The top end of a fuse tube needs a fitting that takes the screw cap and gives the line worker something to pull. Distances run along the axis from the tube's end face.

- Tube: 23.85 mm across over its last 30.5 mm, bore 13 mm, with a round-bottomed groove for 3 mm pins 15 mm from the end
- Fuse link: 19 mm button, 2 mm thick, seated 20 mm beyond the tube's end and clamped by the cap
- Cap: M22 × 1.5 inside, skirt 14.5 mm deep from the button's top, 27 mm outside
- Pull point: 22 mm back from the tube's end and 44 mm off the axis, for a hookstick finger up to 16 mm or a loadbreak tool; 130 N away from the tube
- Arc gas pushes the cap off with 133 N per MPa
- Two fixed horns pass 17 mm each side of the axis
- 30,000 a year, used outdoors at −40 to +60 °C

Sleeve, threaded neck and pull ring are investment cast as one piece in brass, which resists weather and threads cleanly. Socket, neck, seat and thread are then turned.

The tube enters a 24 mm socket, 30 mm deep, which leaves 0.15 mm on the diameter for glue. Two 3 mm pins cross the socket's edge, 12.5 mm each side of the axis, and lie partly in the tube's groove. Gas force on the cap therefore doesn't rest on glue alone. The sleeve is 31 mm across, 1.5 mm clear of each horn.

The neck is 14 mm long. With a link in place the cap's skirt covers 12.5 mm of it, so the cap tightens on the button and not on the sleeve.

The ring opens 30 mm, ample for a 16 mm finger. Its section is 5.5 mm: 0.318 × 130 N × 17.75 mm on 16.3 mm³ is about 45 MPa. A 3 mm web edged with 5 mm ribs joins it to the sleeve.

CAD program (FreeCAD, mm):

```python
"""Upper ferrule. x runs along the axis from the sleeve's open mouth towards the cap; the tube's end face lies at x = 30. The ring is on the +z side."""

import FreeCAD as App
import Part
from FreeCAD import Vector

BORE = 13
FERRULE_BORE = 24
SLEEVE_D = 31
SLEEVE_L = 36
SOCKET_L = 30
CORED_D = 23
PIN_D = 3
PIN_L = 24
PIN_OFFSET = 12.5
PIN_BOSS_D = 9
UPPER_PIN_X = 15
THREAD_D = 22
NECK_L = 14
RELIEF_L = 3
NECK_RELIEF_D = 19.6
RING_AT, RING_D, RING_WIRE, WEB_T, RIB_D = (8, 44), 35.5, 5.5, 3, 5
WEB = [(7, 14), (8, 26.5), (17, 29), (31, 13)]
X = Vector(1, 0, 0)
Y = Vector(0, 1, 0)
machined = True

sleeve = Part.makeCylinder(SLEEVE_D / 2, SLEEVE_L, Vector(0, 0, 0), X)
sleeve = sleeve.makeFillet(2, [e for e in sleeve.Edges if e.CenterOfMass.x > SLEEVE_L - 0.01])

relief = Part.makeCylinder(NECK_RELIEF_D / 2, RELIEF_L, Vector(SLEEVE_L, 0, 0), X)
thread = Part.makeCylinder(THREAD_D / 2, NECK_L - RELIEF_L, Vector(SLEEVE_L + RELIEF_L, 0, 0), X)
thread = thread.makeChamfer(1, [e for e in thread.Edges if e.CenterOfMass.x > SLEEVE_L + NECK_L - 0.01])

corners = [Vector(x, -WEB_T / 2, z) for x, z in WEB]
web = Part.Face(Part.makePolygon(corners + corners[:1])).extrude(Y * WEB_T)

ribs = []
for foot, head in WEB[:2], WEB[2:]:
    start = Vector(foot[0], 0, foot[1])
    way = Vector(head[0], 0, head[1]) - start
    ribs.append(Part.makeCylinder(RIB_D / 2, way.Length, start, way))

ring = Part.makeTorus(RING_D / 2, RING_WIRE / 2, Vector(RING_AT[0], 0, RING_AT[1]), Y)

bosses = [
    Part.makeCylinder(PIN_BOSS_D / 2, PIN_L, Vector(UPPER_PIN_X, -PIN_L / 2, z), Y)
    for z in (-PIN_OFFSET, PIN_OFFSET)
]

ferrule = sleeve.multiFuse([relief, thread, web, ring] + ribs + bosses).removeSplitter()

if machined:
    for z in (-PIN_OFFSET, PIN_OFFSET):
        ferrule = ferrule.cut(
            Part.makeCylinder(PIN_D / 2, SLEEVE_D, Vector(UPPER_PIN_X, -SLEEVE_D / 2, z), Y)
        )

socket_d = FERRULE_BORE if machined else CORED_D
ferrule = ferrule.cut(Part.makeCylinder(socket_d / 2, SOCKET_L, Vector(0, 0, 0), X))
if machined:
    ferrule = ferrule.cut(Part.makeCylinder(BORE / 2, SLEEVE_L + NECK_L, Vector(0, 0, 0), X))

result = ferrule.removeSplitter()
Part.show(result)
```
